- Carries a drone's video aerial, which points rearward between two ducts.
- Datum: top of the drone's 2 mm plate, z = 0, craft centre, rear towards +y.
- Plate: a tongue 7 mm wide that ends at y = 34, with M2 clearance holes at (0, 24.6) and (0, 28.3). Screws come from below and reach 4 mm past the plate.
- Aerial: 3.3 mm stem, 2.8 g, with a 14 mm cap at the far end. The stem starts at y = 26, z = 7.2 and falls 15 degrees towards the plate's level as it goes rearward.
- It should hold in flight, yet give when the cap is knocked, and come out for replacement.
- Only stiff filaments can be printed.
- 2,000 a year.

The stem must be gripped, but a stiff print either slips or cracks. So the holder has an oversize bore of 4 mm, and a silicone tube 8 mm long lines it. Stretched over the stem, the tube is 4.2 mm across, so the bore squeezes it. It holds a 2.8 g aerial, yields to a knock, and lets the stem be pulled out.

The body is a block 7 mm wide, like the tongue, and 11.4 mm long, rounded over the bore. It is PETG, printed on its foot. Printed bores come out small, so this one is drilled to size in a jig.

Two 1.7 mm pilots come up from the foot, and the screws form their own thread. The pilots are 6 mm deep and open into the sloping bore, but the screws stop at 4 mm, about 0.3 mm short of it at the rear one.

The part in FreeCAD (millimetres):

```python
"""Antenna holder. Its origin lies on the plate's top, above the middle."""

import math

import FreeCAD as App
import Part
from FreeCAD import Vector

PLATE_Z, PLATE_T = 12, 2
PLATE_TOP = PLATE_Z + PLATE_T
M2_PILOT = 1.7
TIP_W = 7
TIP_Y = 34
HOLDER_SCREWS = [(0, 24.6), (0, 28.3)]
HOLDER_FRONT, HOLDER_PILOT = 22.6, 6
HOLDER_BORE_D = 4
ANTENNA_TILT, ANTENNA_Y, ANTENNA_Z = 15, 26, 21.2  # where the stem begins
HOLDER_BORE = Vector(0, ANTENNA_Y, ANTENNA_Z - PLATE_TOP)

tilt = math.radians(ANTENNA_TILT)
along = Vector(0, math.cos(tilt), -math.sin(tilt))
up = Vector(0, math.sin(tilt), math.cos(tilt))
side = Vector(TIP_W / 2, 0, 0)
start = HOLDER_BORE - along * 15

# Round top about the bore, straight sides down past the plate
right, left = start + side, start - side
low_right, low_left = right - up * 20, left - up * 20
profile = Part.Wire([
    Part.Arc(right, start + up * (TIP_W / 2), left).toShape(),
    Part.LineSegment(left, low_left).toShape(),
    Part.LineSegment(low_left, low_right).toShape(),
    Part.LineSegment(low_right, right).toShape(),
])
holder = Part.Face(profile).extrude(along * 30)
holder = holder.common(
    Part.makeBox(2 * TIP_W, TIP_Y - HOLDER_FRONT, 20, Vector(-TIP_W, HOLDER_FRONT, 0))
)

holder = holder.cut(Part.makeCylinder(HOLDER_BORE_D / 2, 30, start, along))
for x, y in HOLDER_SCREWS:
    holder = holder.cut(Part.makeCylinder(M2_PILOT / 2, HOLDER_PILOT, Vector(x, y, 0)))

result = holder.removeSplitter()
Part.show(result)
```
